This piece guards the right of a drone's nose camera and carries half its mount; 1,500 are needed a year. Measure aft and up from the deck's front top edge. M3 screws come up through the deck at 4.8 and 14.8 mm aft, and one comes down at 22.8 mm aft through a top plate whose underside is 22 mm up and whose front edge is 18.1 mm aft. On the inner face, 2.5 mm inboard of these screws, a disc of 11.2 mm radius and 2 mm thickness lies flush, centred 3.5 aft and 15.1 up, on M2 screws at (5.8, 23.8) and (-0.2, 7.1). A 3.5 mm cross bar meets it at (7.5, 29.2), held by an M2 screw from outside. At the drawn tilt of 20 degrees the lens reaches 11 mm ahead of the deck and the lips of its hood 12.9 mm; at 40 degrees, the steepest flown, they reach 12.2 and 14 mm. The camera's side screws, near (1.2, 16), must stay within a key's reach. A crash puts 100 N up or down on the front, and the craft lands in damp grass.

The guard has to reach past the deck and still be light, so I mill it from 7075-T6 plate and anodise it. A ring of 17.5 mm radius runs 14.5 mm ahead of the deck. At 100 N down on its front the piece tips about the deck's edge, and the rear foot screw alone would hold it with 100 x 14.5 / 14.8 = 98 N, which is easy for M3. At 100 N up it tips about its heel, 18.4 mm aft, and the front foot screw alone would hold it with 100 x (14.5 + 18.4) / (18.4 - 4.8) = 242 N, still easy.

The ring passes the hood's lips by 1.6 mm at 20 degrees of tilt and by 0.5 mm at 40, so a flat wall strikes the ring first. With a reach of 11.9 mm it would fall short of them by 1 mm and 2.1 mm, and the camera would take the blow. The longer reach costs some of the picture: at 20 degrees the ring stands 5.9 mm ahead of the glass along the lens's axis and 11.5 mm to its side, so it hides the view to the side from 63 degrees off that axis, and the camera's 155 degree lens sees it at the picture's edge. The ring's centre is 15.6 mm up; 0.7 mm lower, the rim at the cross bar would thin to 0.4 mm.

The plate is 5 mm thick, which leaves 1 mm each side of the M3 threads in its edges. A 2 mm pocket inside takes the disc and the end of the cross bar. A 1 mm recess outside leaves a 2 mm web within a 1.7 mm rim, which thins to 0.8 mm at the bar and to 0.9 mm just ahead of the top plate. A large window lightens it and lets the key through to the camera screws. In front, a lip hangs 1.6 mm below the deck's top face, 0.2 mm clear of its edge. The screws have only 0.1 mm of play in the deck's 3.2 mm holes, so they meet a frontal blow first, and the lip bears on the deck once they have given another 0.1 mm. The corner behind the lip is drawn sharp, which a cutter working from the plate's face can't leave; I mill it from below with a square-ended cutter, in the set-up that taps the foot holes.

The part in FreeCAD (millimetres):

```python
"""Right cage side."""

import math
import FreeCAD as App
import Part
from FreeCAD import Vector

M2 = 2
M3 = 3
CLEAR = {M2: 2.2, M3: 3.2}
STANDOFF_L = 22
FOOT_SCREWS = (-94, -84)
FORK_SCREWS = (-76, -48)
NOSE_Y = -98.8
CAGE_T = 5
CAGE_RECESS = 1
CAGE_RIM = 1.7
RING = (-95.8, 15.6)  # its front passes the lips of the camera's hood up to 40 degrees of tilt
RING_R = 17.5
FOOT_H, BLOCK_H, CREST_Y, LIP_Y = 3.6, 18.2, -90, NOSE_Y - 0.2
CAGE_BACK = [(-80, 0, 0.5), (-77, 8.8, 12), (-71, 17.3, 2), (-71, STANDOFF_L, 0.5), (-81.7, STANDOFF_L, 1.05), (-81.7, 24.9, 0.5), (-86, 27.6, 14)]
CAGE_WINDOW = [(-73.3, BLOCK_H, 1.1), (-81, BLOCK_H, 6), (-104.5, 24.6, 6), (-104.5, 10.6, 5.4), (-95.6, 10.6, 3.2), (-96, FOOT_H, 1.1),
               (-91.2, FOOT_H, 0.5), (-89, 1.5, 1.5), (-86.8, FOOT_H, 0.5), (-81.2, FOOT_H, 1.1), (-79.1, 9.4, 12)]
CAGE_POCKET = [(-82.6, FOOT_H + 1), (-82.6, 23.5), (-87, 26.2), (-92, 32), (-112, 32), (-112, -2), (-104, -2), (-97, FOOT_H), (-93, FOOT_H)]
BAR = (-91.3, 29.2)
BAR_D = 3.5
PIVOT = (-97.6, 16)
TILT = 20
CHEEK_T = 2
CHEEK_SCREW = (1.7, 8.9)
SIDES = (1, -1)


def outline(corners):
    """A face through corners (x, y) or (x, y, radius)."""
    spots, ends, edges = [Vector(c[0], c[1], 0) for c in corners], [], []
    for k, (corner, here) in enumerate(zip(corners, spots)):
        radius = corner[2] if len(corner) > 2 else 0
        back, on = (spots[k - 1] - here).normalize(), (spots[(k + 1) % len(spots)] - here).normalize()
        half = back.getAngle(on) / 2
        ends.append((here + back * (radius / math.tan(half)), here + on * (radius / math.tan(half))))
        if radius:
            crown = here + (back + on).normalize() * (radius / math.sin(half) - radius)
            edges.append(Part.Arc(ends[-1][0], crown, ends[-1][1]).toShape())
    edges += [Part.LineSegment(a[1], b[0]).toShape() for a, b in zip(ends, ends[1:] + ends[:1])]
    return Part.Face(Part.Wire(Part.sortEdges(edges)[0]))


def on_cage(aft, up):
    """A point of the tilted camera mount, as y and height on the cage side."""
    spot = App.Rotation(Vector(0, 0, 1), -TILT).multVec(Vector(aft, up, 0))
    return PIVOT[0] + spot.x, PIVOT[1] + spot.y


CHEEK_SCREWS = [(CHEEK_SCREW[0], side * CHEEK_SCREW[1]) for side in SIDES]
CAGE_TAPS = [(y, 0, 1, FOOT_H) for y in FOOT_SCREWS] + [(FORK_SCREWS[0], STANDOFF_L, -1, STANDOFF_L - BLOCK_H)]  # y, height, way, through


def cage_blank():
    crest = RING[1] + math.sqrt(RING_R ** 2 - (CREST_Y - RING[0]) ** 2)
    chin = RING[1] - math.sqrt(RING_R ** 2 - (LIP_Y - RING[0]) ** 2)
    top, bottom, lip = Vector(CREST_Y, crest, 0), Vector(LIP_Y, chin, 0), Vector(LIP_Y, 0, 0)
    front = Part.Face(Part.Wire([
        Part.Arc(top, Vector(RING[0] - RING_R, RING[1], 0), bottom).toShape(),
        Part.LineSegment(bottom, lip).toShape(),
        Part.LineSegment(lip, top).toShape(),
    ]))
    back = outline([(LIP_Y, 0), *CAGE_BACK, (CREST_Y, crest)])
    up = Vector(0, 0, CAGE_T)
    blank = front.extrude(up).fuse(back.extrude(up)).removeSplitter()
    return blank.cut(outline(CAGE_WINDOW).extrude(up))


def cage_pocket(depth):
    pocket = Part.makeCylinder(RING_R - CAGE_RIM, depth, Vector(*RING, 0))
    pocket = pocket.common(outline(CAGE_POCKET).extrude(Vector(0, 0, depth)))
    upright = [e for e in pocket.Edges if e.BoundBox.ZLength > depth / 2]
    pocket = pocket.makeFillet(2.5, [min(upright, key=lambda e: e.CenterOfMass.y)])
    corner = Vector(*CAGE_POCKET[1], depth / 2)
    upright = [e for e in pocket.Edges if e.BoundBox.ZLength > depth / 2]
    pocket = pocket.makeFillet(1.2, [min(upright, key=lambda e: e.CenterOfMass.distanceToPoint(corner))])
    return pocket.fuse(Part.makeCylinder(BAR_D / 2 + 0.35, depth, Vector(*BAR, 0))).removeSplitter()


def make_left_cage_side():
    """Lies flat: its x is the drone's y, which runs aft and is -98.8 at the deck's front edge; its y is the height over the deck's top face, and z runs outward from the inner face. The right side is its mirror image, so there outward is -z."""
    cage = cage_blank()
    cage = cage.cut(cage_pocket(CHEEK_T))
    cage = cage.cut(cage_pocket(CAGE_RECESS).translated(Vector(0, 0, CAGE_T - CAGE_RECESS)))
    cage = cage.cut(Part.makeCylinder(CLEAR[M2] / 2, CAGE_T + 2, Vector(*BAR, -1)))
    for spot in CHEEK_SCREWS:
        cage = cage.cut(Part.makeCylinder(M2 / 2, CAGE_T + 2, Vector(*on_cage(*spot), -1)))
    for y, height, way, through in CAGE_TAPS:
        cage = cage.cut(Part.makeCylinder(M3 / 2, through + 1.5, Vector(y, height, CAGE_T / 2), Vector(0, way, 0)))
    return cage.removeSplitter()


result = make_left_cage_side().mirror(Vector(0, 0, 0), Vector(0, 0, 1))
Part.show(result)
```
